Front panel for a plug-in processor card, 1,000 a year. The rack opening allows 261.8 x 20 mm. Datum: middle of the lower edge, x to the right seen from behind, z up, in mm.

- Rack screws at x ±127.925, z 7.45, each in a pressed-in sleeve: knurl 4.02 diameter, shank 3.7 long, of which 1.2 must stand out behind.
- Handles: M2.5 screws at x ±116.325, z 7.45, with 2.4 pegs 5.1 above and below. A third M2.5 screw at x 17.025, z 7.45.
- Two connectors with brackets, 53.54 x 12.5, at x -76.2 and -13.9, z 10, pass through from behind.
- Button bushes, 6.1, at x 41.9 and 57.1; lamps, 5, at x 73.6 and 88.8; all z 10.
- Either handle is pulled with 90 N; the board takes it 5.2 nearer the middle.
- The rack's rails bear on the back near both ends and must earth the panel there. Dry cabinet air.

The sleeve sets the thickness: 3.7 - 1.2 = 2.5 mm. Aluminium 5052-H32 is light and doesn't rust where it stays bare.

Outline, windows and the larger round holes are laser-cut. Holes that locate something are drilled, and the sleeve seats reamed to 4.0 mm for 0.02 mm of press. Only 0.98 mm of metal remains outside each seat, so the fit can't be heavier.

The windows are 54.4 x 15 mm, which leaves 0.4 mm at each side of the connectors and equal strips of 2.5 mm above and below. Those strips are the weak section: 90 x 5.2 = 468 N mm over 5 x 2.5² / 6 = 5.2 mm³ gives 90 MPa, about half the yield stress.

Peg holes are 2.5 mm, screw holes 2.7 mm. Bushes and lamps get 0.4 mm of clearance.

Anodising insulates, so the back's last 7.2 mm at each end is masked. A scored line 0.3 mm deep marks the border.

CAD program (CadQuery, mm):

```python
"""Front panel, lying on its front: y is the brief's z, and z runs from the front face (0) to the back."""

import cadquery as cq

BOARD_W = 233.35
M25 = 2.7
FIX_X = BOARD_W / 2 - 5.55
FIX_SPAN = 88.9
PANEL_W, PANEL_H, PANEL_T = 261.8, 20, 2.5
RACK_X, SCREW_Z, AXIS_Z = 255.85 / 2, 7.45, PANEL_H / 2
PEG_OFF = 5.1
PEG_HOLE = 2.5
LAND, SCORE = 7.2, (0.2, 0.3)  # the back's ends are bare beyond a scored line, and earth the panel on the rails
SLEEVE_D = 4
REACH = 5.2
HANDLE_X, MIDDLE_X = FIX_X + REACH, FIX_X - FIX_SPAN
PORT_X = (-76.2, -13.9)
PORT_WINDOW = (54.4, 15, 1)
SWITCH_X = (41.9, 57.1)
BUSH_D = 6.1
LAMP_X = (73.6, 88.8)
LAMP_D = 5
PANEL_SCREWS = [-HANDLE_X, MIDDLE_X - REACH, HANDLE_X]
PANEL_DRILLED = [((x, SCREW_Z), M25) for x in PANEL_SCREWS] + [((s * HANDLE_X, SCREW_Z + t * PEG_OFF), PEG_HOLE) for s in (-1, 1) for t in (-1, 1)]
PANEL_CUT = [((x, AXIS_Z), d) for xs, d in ((SWITCH_X, BUSH_D + 0.4), (LAMP_X, LAMP_D + 0.4)) for x in xs]
SEATS, SCORE_X = [(s * RACK_X, SCREW_Z) for s in (-1, 1)], [s * (PANEL_W / 2 - LAND) for s in (-1, 1)]


def panel_blank():
    """The panel as the laser cuts it."""
    width, height, radius = PORT_WINDOW
    windows = (
        cq.Workplane("XY")
        .pushPoints([(x, AXIS_Z) for x in PORT_X])
        .rect(width, height)
        .extrude(PANEL_T)
        .edges("|Z")
        .fillet(radius)
    )
    blank = cq.Workplane("XY").box(PANEL_W, PANEL_H, PANEL_T, centered=(True, False, False)).cut(windows)
    for at, d in PANEL_CUT:
        blank = blank.pushPoints([at]).circle(d / 2).cutBlind(PANEL_T)
    return blank


panel = panel_blank()
for at, d in PANEL_DRILLED + [(at, SLEEVE_D) for at in SEATS]:
    panel = panel.pushPoints([at]).circle(d / 2).cutBlind(PANEL_T)

scores = (
    cq.Workplane("XY", origin=(0, 0, PANEL_T))
    .pushPoints([(x, AXIS_Z) for x in SCORE_X])
    .rect(SCORE[0], PANEL_H)
    .extrude(-SCORE[1])
)
panel = panel.cut(scores)

result = panel
```
